In a hand-squeezed vaccination syringe (100,000 a year, boiled for 20 minutes) this body turns a piston's 26 mm stroke into 1 mL, lets the user read the dose to 0.05 mL, and carries valves and vial; the moulds available have no slanted slides. Measured back along the pump axis from a plane 0.3 mm behind the nose nut, the joint with its M11 × 1 thread begins at −11, round an outlet cone's 5 mm pilot with a 5 × 1.5 O-ring, and a 4.5 mm outlet ball sits at −3.2; the piston's ring runs from 30.5 to 4.5, a dose sleeve's 12.7 mm flange behind it comes forward to 48, and the handle's collar starts at 43 with an M19 × 1.5 thread and two side grooves. A second axis starts at 0.7 and leans back 60° from the first: along it lie a 4.5 mm ball at 13.3 on a 3.1 mm spring, a spike's 6 mm foot with a 6 × 2 O-ring, its flange at 31 and a basket's 37 × 2 thread below that, and a blocked needle makes 60 bar.

The dose must be seen and the piece boiled, so it is moulded in clear PSU, with tube, inlet branch and dish in one. 1,000 mm³ over 26 mm gives a 7 mm bore. A polished core forms it parallel, so the ring's squeeze is equal all along. The wall is 2 mm, and 1.8 mm under the ticks; 60 bar stresses it there to 15 MPa, and the nose's neck to 22 MPa. Ticks stand every 1.3 mm, which is 0.05 mL.

The tool opens on the plane of symmetry. No slide can follow the slanted inlet, so its valve chamber and gland are milled and a 1.4 mm port is drilled. The port enters ahead of the ring's foremost position. Annealing follows.

The rear flares to a bell for the M19 thread, with two ribs that click into the collar's grooves. Six inner ribs lead the piston into the bore. Two braces tie the dish to the tube, and two 2 mm holes drain its floor while the nose dips 30°. With the pump level, the back of the dish's floor lies 6 mm below them and would keep a pool, so two more upright 2 mm holes stand at 22.7 along the pump axis, 5 mm to either side of it, where they clear the rear brace; they leave a film 0.4 mm deep at most. Round the spike a well sinks 5.6 mm below the floor, out of reach of all four, and would keep water at either tilt, so a 2 mm hole is drilled through it before the annealing, straight across from side to side at 14.9 along the pump axis and 15.6 above it, where it clears the gland.

The model, in CadQuery:

```python
"""Barrel."""

from math import cos, radians, sin, sqrt, tan
import cadquery as cq

BARREL_X = 23.5
HANDLE_X = 66.5
BORE = 7
STROKE = 26
TICKS = 20
TICK_ANGLE = 147
TUBE_D, BELL_D, FLANGE_D, FLANGE_T = 11, 22.4, 15.2, 1.8
BORE_START, BORE_END, ZERO = 2.7, 32.5, 4.5  # from the barrel's front flange
FRONT_CONE = tan(radians(31))  # the bore's front wall and the piston's face
BARREL_L = HANDLE_X - BARREL_X
NOSE_THREAD, NOSE_PITCH, NOSE_SPIGOT, NOSE_LEAD = 11, 1, 11, 1.5
TAIL_THREAD = 19
TAIL_L = 9
TAIL_BORE = 13.1
TAIL_PILOT = 2.5
MOUTH_D = 19.1
CLICK, CLICK_W, CLICK_FLANK = 0.25, 2, tan(radians(35))  # the ribs spread the collar's mouth by CLICK
PILOT_L = 5.4
SEAL_GLAND_D = 7.4
SEAL_GLAND_L = 2.5
SEAL_X = BARREL_X - NOSE_SPIGOT
CHAMBER_D, THROAT_D, PORT_D, PORT_OFFSET, PORT_L = 5.2, 2.4, 1.4, 0.5, 7
BALL_D, POCKET_D, POCKET_L = 4.5, 3.3, 3.9
BYPASS_W, BYPASS_DEPTH = 2, 2.5  # a slot across the pocket's rim leads the liquid past the open ball
COIL_D = 3.1
COIL_WIRE = 0.2
COIL_L = 4.5
BALL_RISE = COIL_L + sqrt(BALL_D ** 2 - (COIL_D - 2 * COIL_WIRE) ** 2) / 2  # from the pocket's floor to the ball's centre
SEAT_APEX = BALL_D / sqrt(2)
OUTLET_FLOOR = SEAL_X + PILOT_L - POCKET_L
OUTLET_X = OUTLET_FLOOR + BALL_RISE
BORE_FRONT = BORE_START - FRONT_CONE * (BORE - THROAT_D) / 2
BRANCH_X, BRANCH_ANGLE, BRANCH_D = 0.7, 60, 13.2
VALVE_FLOOR = 7
SOCKET_FLOOR = 14.2
GLAND_FLOOR = 16.4
GLAND_MOUTH = 19.4
SOCKET_D = 6.2
GLAND_D = 9.3
DISH_UNDER = 23
DISH_FLOOR = 25
DISH_TOP = 31
DISH_THREAD = 37
DISH_BORE = 32.6
DISH_SLOPE = tan(radians(92 - BRANCH_ANGLE))  # lets an upright core leave the dish
DISH_HOLLOW = [(0, GLAND_MOUTH), (GLAND_D / 2, GLAND_MOUTH), (GLAND_D / 2 + DISH_SLOPE * (DISH_FLOOR - GLAND_MOUTH), DISH_FLOOR),
               (DISH_BORE / 2 - DISH_SLOPE * (DISH_TOP - DISH_FLOOR), DISH_FLOOR), (DISH_BORE / 2, DISH_TOP), (0, DISH_TOP)]
INLET_STEPS = [(GLAND_D, GLAND_FLOOR), (SOCKET_D, SOCKET_FLOOR), (CHAMBER_D, VALVE_FLOOR + POCKET_L)]
BYPASS_L = CHAMBER_D - 0.2
DRAIN_D, DRAIN_Y = 2, 10.4
BACK_DRAIN_X, BACK_DRAIN_Y = 22.7, 5  # beside the rear brace
WELL_DRAIN_X, WELL_DRAIN_Z = 14.9, 15.6  # just above the gland's mouth
LEAN = radians(90 - BRANCH_ANGLE)
BRANCH = cq.Plane((BRANCH_X, 0, 0), (cos(LEAN), 0, -sin(LEAN)), (sin(LEAN), 0, cos(LEAN)))
BRANCH_SIDE = cq.Plane((BRANCH_X, 0, 0), (cos(LEAN), 0, -sin(LEAN)), (0, -1, 0))  # its y runs along the branch


def clicks(x, length, play=0):
    """The two detent ribs on the barrel's pilot; with play, their grooves in the collar"""
    crest, half, root = MOUTH_D / 2 + CLICK + play, CLICK_W / 2 + play, 1
    ribs = (
        cq.Workplane("YZ").workplane(offset=x)
        .polyline([(crest - root, -half - root / CLICK_FLANK), (crest, -half), (crest, half),
                   (crest - root, half + root / CLICK_FLANK)])
        .close()
        .extrude(length)
        .mirror("XZ", union=True)
    )
    lead_in = (
        cq.Workplane("XY")
        .polyline([(x + length - 1.2, crest + CLICK), (x + length, crest + CLICK), (x + length, crest - CLICK - 0.1)])
        .close()
        .revolve(360, (0, 0, 0), (1, 0, 0))
    )
    return ribs.cut(lead_in)


def barrel_inlet():
    """The inlet's spring pocket with its bypass, the valve chamber, the socket of the spike's foot and its gland"""
    inlet = (
        cq.Workplane(BRANCH).workplane(offset=VALVE_FLOOR + POCKET_L)
        .slot2D(BYPASS_L, BYPASS_W)
        .extrude(-BYPASS_DEPTH)
    )
    for d, floor in [*INLET_STEPS, (POCKET_D, VALVE_FLOOR)]:
        inlet = inlet.union(cq.Workplane(BRANCH).workplane(offset=floor).circle(d / 2).extrude(DISH_TOP - floor))
    return inlet


def barrel_drains():
    """Drips and rinse water leave the dish's floor and the well round the spike here, with the nose level or dipping 30 degrees"""
    floor = BRANCH.toWorldCoords((0, 0, DISH_FLOOR))
    upright = (
        cq.Workplane("XY").workplane(offset=floor.z)
        .pushPoints([(floor.x, DRAIN_Y), (floor.x, -DRAIN_Y), (BACK_DRAIN_X, BACK_DRAIN_Y), (BACK_DRAIN_X, -BACK_DRAIN_Y)])
        .circle(DRAIN_D / 2)
        .extrude(9, both=True)  # the floor's back lies lower
    )
    across = (
        cq.Workplane("XZ")
        .pushPoints([(WELL_DRAIN_X, WELL_DRAIN_Z)])
        .circle(DRAIN_D / 2)
        .extrude(8, both=True)
    )
    return upright.union(across)


def arc_radius(dx, dy):
    """Radius of an arc that starts along y and ends dx, dy away"""
    return (dx ** 2 + dy ** 2) / (2 * abs(dx))


def brace(profile, half, draft=0.7):
    """A brace on the XZ plane, drafted to both sides"""
    middle = profile.val()
    tip = middle.offset2D(-half * tan(radians(draft)), "intersection")[0].translate(cq.Vector(0, -half, 0))
    return cq.Workplane(obj=cq.Solid.makeLoft([middle, tip])).mirror("XZ", union=True)


def barrel_body():
    """Tube, bell, valve cup, dish and braces, without the inlet and the drains."""
    r, bell, apex = TUBE_D / 2, BELL_D / 2, OUTLET_X + SEAT_APEX - BARREL_X
    tail, gland, lead = BARREL_L + TAIL_L, SEAL_GLAND_L - NOSE_SPIGOT, NOSE_THREAD / 2 - 0.65 * NOSE_PITCH
    barrel = (
        cq.Workplane("XY")
        .polyline([(-NOSE_SPIGOT, 0), (-NOSE_SPIGOT, lead), (NOSE_LEAD - NOSE_SPIGOT - 0.6, lead),
                   (NOSE_LEAD - NOSE_SPIGOT, NOSE_THREAD / 2), (0, NOSE_THREAD / 2), (0.12, FLANGE_D / 2), (FLANGE_T, FLANGE_D / 2),
                   (FLANGE_T + 0.15, r), (BORE_END - 0.5, r), (BARREL_L - 4.7, bell), (BARREL_L, bell), (BARREL_L, TAIL_THREAD / 2),
                   (tail, TAIL_THREAD / 2), (tail, 0)])
        .close()
        .revolve(360, (0, 0, 0), (1, 0, 0))
        .edges(cq.selectors.NearestToPointSelector((BARREL_L - 4.7, 0, 0)))
        .fillet(4)
    )
    barrel = barrel.union(clicks(BARREL_L, TAIL_PILOT))

    # valve cup and dish; the cup flares under the dish
    cup = (
        cq.Workplane(BRANCH_SIDE)
        .polyline([(2.4, 4), (0, 4), (0, DISH_TOP), (DISH_THREAD / 2, DISH_TOP), (DISH_THREAD / 2, DISH_UNDER + 0.5),
                   (BRANCH_D / 2 + 1.6, DISH_UNDER - 0.2), (BRANCH_D / 2, GLAND_MOUTH)])
        .radiusArc((2.4, 4), arc_radius(BRANCH_D / 2 - 2.4, GLAND_MOUTH - 4))
        .close()
        .revolve(360, (0, 0, 0), (0, 1, 0))
    )
    barrel = barrel.union(cup)

    front_brace = (
        cq.Workplane("XZ")
        .polyline([(0.2, 6), (0.2, 0), (FLANGE_T - 0.05, 0), (FLANGE_T - 0.05, 6)])
        .radiusArc((7.7, 23.6), arc_radius(7.7 - (FLANGE_T - 0.05), 23.6 - 6))
        .lineTo(6.2, 24.4)
        .radiusArc((0.2, 6), -arc_radius(6.2 - 0.2, 24.4 - 6))
        .close()
    )
    barrel = barrel.union(brace(front_brace, FLANGE_D / 2 - 0.2))

    rear_brace = (
        cq.Workplane("XZ")
        .moveTo(20.3, 4)
        .radiusArc((22.8, 14.8), 16)
        .lineTo(24.4, 13.9)
        .radiusArc((22.1, 4), -14.2)
        .close()
    )
    barrel = barrel.union(brace(rear_brace, 3))

    # rib under the dish
    barrel = barrel.union(
        cq.Workplane(BRANCH_SIDE).pushPoints([(10, DISH_UNDER - 0.7)]).rect(7.4, 2.6).extrude(0.7, both=True)
    )

    # the nose seal's gland, the outlet's chamber and seat, the pump's parallel bore and the bell's hollow
    hollow = (
        cq.Workplane("XY")
        .polyline([(-NOSE_SPIGOT, 0), (-NOSE_SPIGOT, SEAL_GLAND_D / 2 + 0.35), (0.6 - NOSE_SPIGOT, SEAL_GLAND_D / 2),
                   (gland, SEAL_GLAND_D / 2), (gland, CHAMBER_D / 2 + 0.07), (apex - CHAMBER_D / 2, CHAMBER_D / 2),
                   (apex - THROAT_D / 2, THROAT_D / 2), (BORE_FRONT, THROAT_D / 2), (BORE_START, BORE / 2), (BORE_END, BORE / 2),
                   (BORE_END + 1, BORE / 2 + 0.4), (BORE_END + 4, TAIL_BORE / 2 - 0.1), (tail, TAIL_BORE / 2 + 0.05), (tail, 0)])
        .close()
        .revolve(360, (0, 0, 0), (1, 0, 0))
    )
    barrel = barrel.cut(hollow)

    # six ribs lead the piston into the bore
    rib = (
        cq.Workplane("XY")
        .polyline([(BORE_END + 1.3, BORE / 2 + 0.8), (BARREL_L - 2, TAIL_BORE / 2 + 0.3), (BORE_END + 4, TAIL_BORE / 2 + 0.3),
                   (BORE_END + 1.3, BORE / 2 + 1.2)])
        .close()
        .extrude(0.55, both=True)
    )
    for k in range(6):
        barrel = barrel.union(rib.rotate((0, 0, 0), (1, 0, 0), 60 * k))

    # the dish's hollow
    barrel = barrel.cut(cq.Workplane(BRANCH_SIDE).polyline(DISH_HOLLOW).close().revolve(360, (0, 0, 0), (0, 1, 0)))

    for every, arc in ((1, 25), (5, 38)):  # a tick every 0.05 mL, a long one every 0.25
        marks = [(ZERO + STROKE * k / TICKS, r) for k in range(0, TICKS + 1, every)]
        barrel = barrel.cut(
            cq.Workplane("XY").transformed(rotate=(TICK_ANGLE, 0, 0))
            .pushPoints(marks)
            .rect(0.3, 0.4)
            .revolve(arc, (0, 0, 0), (1, 0, 0))
        )
    return barrel


# the port opens ahead of the piston's ring
port = (
    cq.Workplane(BRANCH).workplane(offset=VALVE_FLOOR)
    .pushPoints([(-PORT_OFFSET, 0)])
    .circle(PORT_D / 2)
    .extrude(-PORT_L)
)

result = barrel_body().cut(barrel_drains()).cut(barrel_inlet()).cut(port)
```
